In a small humanoid, seven brackets per robot (140 a year) link one servo to the next, and two of them also stand on the soles as ankles. The driven servo's axis is the datum: its horn face is at +25 mm, with screws 7 mm each side of the axis and a proud 7.8 mm pilot, and an M3 idler stud at −23.5 mm carries a flanged bearing, 8 mm across, 4 mm wide, with a 0.9 mm flange. The base, 37.5 mm from the axis, meets either four M2 threads on a 14 mm circle or a sole with screws 20.5 mm each way along the axis and 7 mm each way across it; at the ankle, a corner 33.5 mm out and 10 mm below the axis must swing 30 degrees without touching the sole. The servo stalls at 1.08 N m about the axis, and a hip can put 2.45 N m across it.

Seven per robot makes weight count, so I try 1.5 mm sheet first. A stall of 1.08 N m twists the 20 mm web to 76 MPa of shear, equivalent to 131 MPa. The hip's 2.45 N m arrives as about 48 N up one arm and down the other, and bends the web at its screws to roughly 135 MPa. 5052 yields at 193 MPa, so the thin sheet holds each load.

The bracket is laser-cut and folded into a U with straight 20 mm arms. With the base 37.5 mm away, the ankle's corner drops 25.4 mm at 30 degrees and clears the sole by 12 mm.

One web pattern serves both uses: four holes on the 14 mm circle, and two more at ±20.5 mm for a wider grip on the sole. The horn's arm is open at the axis, so a servo with its horn fitted slides in. The bearing's seat in the other arm is reamed after folding.

The part in FreeCAD (millimetres):

```python
"""U bracket."""

import FreeCAD as App
import Part
from FreeCAD import Vector

THIN, THICK = 1.5, 2.0  # each is bent with an inside radius of one thickness
EDGE_BREAK = 0.3
M2_CLEAR = 2.4
M2_CLOSE = 2.2
SERVO_OVER_HORN = 44.5
HORN_FACE = 25
CASE_BOTTOM = HORN_FACE - SERVO_OVER_HORN
BOLT_R, CENTRE_HOLE = 7, 8  # the horn's four holes and pilot, repeated in every web
BOLTS = [(BOLT_R, 0), (0, BOLT_R), (-BOLT_R, 0), (0, -BOLT_R)]
STRIP_W = 20
FORK_T = {"Yoke": THICK, "U bracket": THIN}
U_LENGTH = 37.5
BEARING_D = 8
BEARING_W = 4
BEARING_FLANGE = 0.9
BEARING_SEAT = BEARING_D - 0.01  # N7 stops the ring creeping; its flange and the idler screw hold it in
STUD_LENGTH = 4
FORK_BACK = CASE_BOTTOM - STUD_LENGTH - BEARING_W + BEARING_FLANGE  # the arms spring by what the bends stray
FOOT_BOLTS = [(0, BOLT_R), (0, -BOLT_R), (20.5, 0), (-20.5, 0)]  # along and across the web


def bent_block(x, bottom, top, radius):
    """Block across the strip from x to beyond the arms' ends, rounded where the sheet bends."""
    block = Part.makeBox(STRIP_W - x, STRIP_W, top - bottom, Vector(x, -STRIP_W / 2, bottom))
    bends = [
        e for e in block.Edges
        if abs(e.CenterOfMass.x - x) < 1e-6 and abs(e.CenterOfMass.y) < 1e-6
    ]
    return block.makeFillet(radius, bends)


def arm_scrap(length, forked):
    """What is cut away round a fork's arm: its end has two ears for the horn, or is round for the idler."""
    half, ear = STRIP_W / 2, STRIP_W / 2 - BOLT_R
    pilot = CENTRE_HOLE / 2
    sides = Part.makePolygon([
        Vector(0, -half, 0),
        Vector(-length - 1, -half, 0),
        Vector(-length - 1, half, 0),
        Vector(0, half, 0),
    ])
    if forked:
        arcs = [
            Part.Arc(Vector(0, half, 0), Vector(ear, BOLT_R, 0), Vector(0, pilot, 0)),
            Part.Arc(Vector(0, pilot, 0), Vector(-pilot, 0, 0), Vector(0, -pilot, 0)),
            Part.Arc(Vector(0, -pilot, 0), Vector(ear, -BOLT_R, 0), Vector(0, -half, 0)),
        ]
    else:
        arcs = [Part.Arc(Vector(0, half, 0), Vector(half, 0, 0), Vector(0, -half, 0))]
    arm = Part.Face(Part.Wire(sides.Edges + [arc.toShape() for arc in arcs]))
    sheet = Part.makePlane(2 * length, 2 * STRIP_W, Vector(-length, -STRIP_W, 0))
    return sheet.cut(arm)


length = U_LENGTH
t = FORK_T["U bracket"]
web_hole = M2_CLEAR
web_bolts = BOLTS + FOOT_BOLTS[2:]

front = HORN_FACE + t
piece = bent_block(-length, FORK_BACK, front, 2 * t)
piece = piece.cut(bent_block(-length + t, FORK_BACK + t, front - t, t))

piece = piece.cut(arm_scrap(length, True).extrude(Vector(0, 0, front)))
back_scrap = arm_scrap(length, False).translated(Vector(0, 0, FORK_BACK))
piece = piece.cut(back_scrap.extrude(Vector(0, 0, -FORK_BACK)))

for x, y in BOLTS[1::2]:
    piece = piece.cut(Part.makeCylinder(M2_CLOSE / 2, t, Vector(x, y, HORN_FACE)))

seat_r, sink_r = BEARING_SEAT / 2, BEARING_D / 2 + EDGE_BREAK
piece = piece.cut(Part.makeCylinder(seat_r, t, Vector(0, 0, FORK_BACK)))
piece = piece.cut(Part.makeCone(sink_r, seat_r, sink_r - seat_r, Vector(0, 0, FORK_BACK)))

for along, across in web_bolts:
    piece = piece.cut(
        Part.makeCylinder(web_hole / 2, t, Vector(-length, across, -along), Vector(1, 0, 0))
    )
piece = piece.cut(Part.makeCylinder(CENTRE_HOLE / 2, t, Vector(-length, 0, 0), Vector(1, 0, 0)))

result = piece.removeSplitter()
Part.show(result)
```
